Two identical pads hold a small solar panel on a toy car's ABS body. The panel weighs 3.2 g, and its underside is flat fibreglass, 34.4 x 28.5 mm.

Each pad lies in a raised frame on the seat. Inside, the frame measures 25.4 x 8.4 mm with 0.5 mm corner radii, and it is 0.7 mm high. When somebody presses on the panel it should land on the frames. At rest it must be stuck down, with its underside no more than 1.1 mm above the seat, because a stop sits over it.

For the packed drop reckon with 200 g, so about 6 N trying to pull the panel off. It gets hot in the sun. The line needs 100,000 pads a year, laid by hand.

Double-sided foam strip suits this: it bonds ABS to fibreglass at once, with no curing, and it gives under a press. The pads are cut on a steel-rule die.

Thickness is the main choice. At 1 mm the pad stands 0.3 mm above its frame, so the panel always meets the adhesive first. Under a hand the foam yields by that 0.3 mm and the frame takes the load. It also stays below the 1.1 mm limit.

The outline is 25 x 8 mm with 0.5 mm corners, which leaves 0.2 mm all round for laying it by hand. Two pads give 400 mm² of bond, so 6 N pulls with only 0.015 MPa. How the adhesive holds when hot is still to be tested.

CAD program (build123d, mm):

```python
"""Foam tape."""

from build123d import *

TAPE_L, TAPE_W, TAPE_T, TAPE_CORNER = 25, 8, 1, 0.5

with BuildPart() as tape:
    with BuildSketch():
        RectangleRounded(TAPE_W, TAPE_L, TAPE_CORNER)
    extrude(amount=TAPE_T)

result = tape.part
```
